This part keeps a nut and a swinging lock wire in place at each corner of a server heatsink. Datum: stud axis at the steel base's top; y outward, z up.

- Nut: flange 10.2 mm across and 1.8 mm thick, body 8.6 mm. It must turn, rise 4.9 mm and never fall out.
- Wire: 1.4 mm, pivoting along x at y = -8.5, z = 0.7. Its arms, at x = ±7.05, need stops at 18 degrees outward (unlocked) and 42 (locked), with no rest between. A leg at x = 2.3, or -2.3 on half the corners, swings along. It points down through a notch in the steel, leaning 14 degrees outward when locked and 38 when unlocked.
- A finger pushes the wire with 15 N.
- Steel: 2.5 mm thick, with edges to grip at x = ±6.55, open beyond for 3.8 mm in y.
- A 0.8 mm rim on the steel sets the part between y = -10.45 and 7.75; fins stand behind, and 9.7 mm to one side.
- UL 94 V-0, up to 85 °C.
- 80,000 a year.

Springs, stops and guides in one piece call for a moulding, in V-0 polycarbonate. The wire's features are mirrored, so one tool serves both hands.

- **Steel:** two clips, 3.6 mm wide and 1.1 mm thick, hook 0.6 mm under its edges. Slits free their roots. The plate fits the rim with 0.15 mm play.
- **Nut:** it turns in a 10.8 mm bore. Two spring fingers end in lips 9 mm apart, which overlap the flange by 0.6 mm and let it rise 5.5 mm.
- **Wire:** a 1.7 mm groove under a saddle traps the cranks, and the steel closes it. The groove is relieved for the leg on both sides.
- **Detent:** a ridge with 30 degree flanks on each side spreads the sprung arms in mid-swing, then pushes them to a stop. The side walls rise to 9 mm under the locked arms.

Two slides in the mould form the flanks. The 15 N push is to be tested.

The model, in FreeCAD:

```python
"""Holder."""

import FreeCAD as App
import Part
from FreeCAD import Vector
from math import cos, radians, sin, tan

BASE_L = 113
FRAME_T = 2.5
STUD_X = 97.5 / 2
NUT_D = 8.6
FLANGE_D = 10.2
FLANGE_T = 1.8
THREAD_PITCH = 0.7
NUT_TURNS = 7
NUT_FLOAT = NUT_TURNS * THREAD_PITCH + 0.6  # the nut rides up on the stud's tip, so the wires lock before the thread starts
DRAFT, SHUT_OFF = 0.6, 3.5  # degrees; the second where the mould's halves meet
WIRE_D = 1.4
PIVOT_Y, PIVOT_Z = -8.5, WIRE_D / 2
EDGE_X = BASE_L / 2 - STUD_X
BAIL_X = EDGE_X - WIRE_D / 2
LEAN = 42
SWING = 24
LEG_LEAN = 14
PLATE_X, PLATE_FRONT, PLATE_BACK, PLATE_T, PLATE_CHAMFER = 6.2, 7.6, -10.3, 1.8, 2.5
BORE_R, LIP_R, RING_R, RING_H = FLANGE_D / 2 + 0.3, NUT_D / 2 + 0.2, 6.45, 5.2
RAMP_Z = FLANGE_T + NUT_FLOAT - (BORE_R - FLANGE_D / 2)  # the lips' undersides rise from here at 45 degrees
LIP_Z = RAMP_Z + BORE_R - LIP_R
LIP_LAND, LIP_LEAD = 0.2, 1.4
FINGER_H = LIP_Z + LIP_LAND + LIP_LEAD
WALLS = [(25, 46, RAMP_Z - 0.2), (95, 155, RING_H)]  # from and to in degrees, and height
FINGERS = [(52, 88, FINGER_H), (232, 270, FINGER_H)]
SADDLE_FRONT, SADDLE_H, GROOVE_X, GROOVE_D, RELIEF_X = -7.4, 3.6, 5.6, WIRE_D + 0.3, 4.5
CHEEK_X, CHEEK_BACK, CHEEK_H, BEND_ROOM = 4.7, -9, 8, 1.6
RIDGE, RIDGE_SLOPE = (4.5, 6.5), 30  # detent, from and to along the bail's arm
STOP_Y, STOP_Z, REAR_STOP_Z = -4.3, (4.3, 9), (5.5, CHEEK_H)  # the side wall rises under the locked arm
SIDE_X, SIDE_H, SIDE_FRONT, ROOT_R = 5, 5, 4.5, 0.4
CLIP_T = 1.1
CLIP_W = 3.6
CLIP_ROOT = 2
SLIT = 0.9
BARB = 0.7
BARB_H = 1.3
CATCH_PLAY = 0.15
CLIP_X, CATCH, GAP_Y = EDGE_X - CLIP_T, FRAME_T + CATCH_PLAY, CLIP_W / 2 + SLIT + 0.1  # the clips end flush with the base


def both_sides(half):
    return half + [(-x, *rest) for x, *rest in half[::-1]]


def outline(points):
    return Part.makePolygon([*points, points[0]])


def tapered(points, height, draft, z=0):
    """A prism on a convex outline, its sides leaning in by the draft."""
    inset = height * tan(radians(draft))
    foot = [Vector(x, y, z) for x, y in points]
    top = []
    for before, corner, after in zip(foot[-1:] + foot[:-1], foot, foot[1:] + foot[:1]):
        u, v = (corner - before).normalize(), (after - corner).normalize()
        top.append(corner + (v - u) * (inset / u.cross(v).Length) + Vector(0, 0, height))
    sides = [[foot[i - 1], foot[i], top[i], top[i - 1]] for i in range(len(foot))]
    return Part.Solid(Part.Shell([Part.Face(outline(face)) for face in [foot, top, *sides]]))


def side_prism(points):
    """A (y, z) outline extruded from the side wall's inner face to the base's edge."""
    face = Part.Face(outline([Vector(SIDE_X, y, z) for y, z in points]))
    return face.extrude(Vector(EDGE_X - SIDE_X, 0, 0))


def sector(start, end, top):
    """A slice of the ring that stands on the holder's plate, before it is bored."""
    corners = [(2 * RING_R * cos(radians(a)), 2 * RING_R * sin(radians(a))) for a in (start, end)]
    ring = Part.makeCone(RING_R, RING_R - top * tan(radians(DRAFT)), top, Vector(0, 0, PLATE_T))
    return tapered([(0, 0), *corners], top - PLATE_T, SHUT_OFF, PLATE_T).common(ring)


def nut_room():
    """The holder's bore. A new nut spreads the lips by their lead-in; lifted and tipped, an old one rides out on their ramps."""
    profile = [(0, 0), (BORE_R + RAMP_Z * tan(radians(DRAFT)), 0), (BORE_R, RAMP_Z), (LIP_R, LIP_Z),
               (LIP_R, LIP_Z + LIP_LAND), (BORE_R, FINGER_H), (0, FINGER_H)]
    face = Part.Face(outline([Vector(x, 0, z) for x, z in profile]))
    return face.revolve(Vector(0, 0, 0), Vector(0, 0, 1), 360)


def beside_arm(z, lean, side):
    """The point (y, z) at that height on the front (1) or rear (-1) of the bail's arm."""
    return PIVOT_Y + (z - PIVOT_Z) * tan(radians(lean)) + side * WIRE_D / 2 / cos(radians(lean)), z


def ridge_section(r):
    """The detent's triangle at that distance along the bail's arm."""
    crest = BAIL_X + r * tan(radians(SWING / 2)) * slope - WIRE_D / 2 / cos(radians(RIDGE_SLOPE))
    return [(crest, 0), *[(PLATE_X - 0.2, side * (crest - PLATE_X + 0.2) / slope) for side in (1, -1)]]


slope = tan(radians(RIDGE_SLOPE))
pivot = Vector(0, PIVOT_Y, PIVOT_Z)
ridge = App.Placement(pivot, App.Rotation(Vector(1, 0, 0), SWING / 2 - LEAN))
arch = CLIP_W / 2 + SLIT
clip = both_sides([(-arch, 0), (-arch, CLIP_ROOT), (-CLIP_W / 2, CLIP_ROOT), (-CLIP_W / 2, -CATCH)])

# plate
plate = tapered(
    both_sides([(PLATE_X, PLATE_BACK), (PLATE_X, PLATE_FRONT - PLATE_CHAMFER),
                (PLATE_X - PLATE_CHAMFER, PLATE_FRONT)]),
    PLATE_T, DRAFT)

# saddle over the wire's cranks; it also ties the cheeks together
saddle = tapered(both_sides([(PLATE_X, PLATE_BACK), (PLATE_X, SADDLE_FRONT)]), SADDLE_H, DRAFT)

# cheeks
cheek_bore = Part.makeCone(BORE_R + 0.1, BORE_R + 0.1 + CHEEK_H * tan(radians(DRAFT)), CHEEK_H)
cheek_bore.rotate(Vector(0, 0, 0), Vector(0, 0, 1), 90)
cheek = tapered(
    [(CHEEK_X, CHEEK_BACK), (PLATE_X, CHEEK_BACK), (PLATE_X, 0), (CHEEK_X, 0)],
    CHEEK_H, DRAFT).cut(cheek_bore)

# side wall with its clip and the locked stop
side_wall = side_prism([(STOP_Y, 0), *clip, (SIDE_FRONT, 0), (SIDE_FRONT - ROOT_R, SIDE_H),
                        *[beside_arm(z, LEAN, 1) for z in STOP_Z[::-1]]])
roots = [e for e in side_wall.Edges
         if abs(e.CenterOfMass.x - (SIDE_X + EDGE_X) / 2) < 0.1 and abs(e.CenterOfMass.z - CLIP_ROOT) < 0.1]
side_wall = side_wall.makeFillet(ROOT_R, roots)

# unlocked stop
rear_stop = side_prism([*[beside_arm(z, LEAN - SWING, -1) for z in REAR_STOP_Z],
                        *[(CHEEK_BACK + 0.2, z) for z in REAR_STOP_Z[::-1]]])

# the clip's barb catches under the frame
barb_profile = [(CLIP_T, 0), (-BARB, 0), (-BARB, -0.3), (0, -BARB_H), (CLIP_T, -BARB_H)]
barb = Part.Face(outline([Vector(CLIP_X + x, -CLIP_W / 2, z - CATCH) for x, z in barb_profile]))
barb = barb.extrude(Vector(0, CLIP_W, 0))

# detent: its two flanks push the sprung arm onto one stop or the other
detent = Part.makeLoft(
    [outline([ridge.multVec(Vector(x, y, r)) for x, y in ridge_section(r)]) for r in RIDGE], True)

sides = [cheek, side_wall, rear_stop, barb, detent]
sides += [side.mirror(Vector(0, 0, 0), Vector(1, 0, 0)) for side in sides]

# walls guide the nut's flange, two spring fingers keep it
ring = [sector(*wall) for wall in WALLS + FINGERS]
holder = plate.multiFuse([saddle, *sides, *ring]).removeSplitter()
holder = holder.cut(nut_room())

# open over the barbs
gap_h = CATCH + FINGER_H
gap_draft = gap_h * tan(radians(DRAFT))
gap = []
for x, y, z in [(CLIP_X, GAP_Y, -CATCH), (CLIP_X + gap_draft, GAP_Y + gap_draft, FINGER_H)]:
    gap.append(outline([Vector(-x, -y, z), Vector(x, -y, z), Vector(x, y, z), Vector(-x, y, z)]))
holder = holder.cut(Part.makeLoft(gap, True, True))

# groove for the cranks: the frame closes it
groove = [Vector(-PLATE_X, PIVOT_Y + y, PIVOT_Z + z) for y, z in [
    (-GROOVE_D / 2, 0), (-GROOVE_D / 2, -GROOVE_D), (GROOVE_D / 2, -GROOVE_D), (GROOVE_D / 2, 0)]]
crown = Part.Arc(groove[-1], Vector(-PLATE_X, PIVOT_Y, PIVOT_Z + GROOVE_D / 2), groove[0]).toShape()
groove_face = Part.Face(Part.Wire(Part.makePolygon(groove).Edges + [crown]))
holder = holder.cut(groove_face.extrude(Vector(2 * PLATE_X, 0, 0)))

# room for the leg to swing
leg_room = Part.makeBox(2 * RELIEF_X, GROOVE_D, GROOVE_D, Vector(-RELIEF_X, -GROOVE_D / 2, -GROOVE_D))
leg_room.rotate(Vector(0, 0, 0), Vector(1, 0, 0), LEG_LEAN + SWING)
leg_room.translate(pivot)
holder = holder.cut(leg_room)

# and for the bail's bends
bend_w = 2 * (EDGE_X - GROOVE_X)
for x in (EDGE_X, -EDGE_X):
    corner = Vector(x - bend_w / 2, PIVOT_Y + BEND_ROOM - EDGE_X, PIVOT_Z + BEND_ROOM - EDGE_X)
    holder = holder.cut(Part.makeBox(bend_w, EDGE_X, EDGE_X, corner))

result = holder.removeSplitter()
Part.show(result)
```
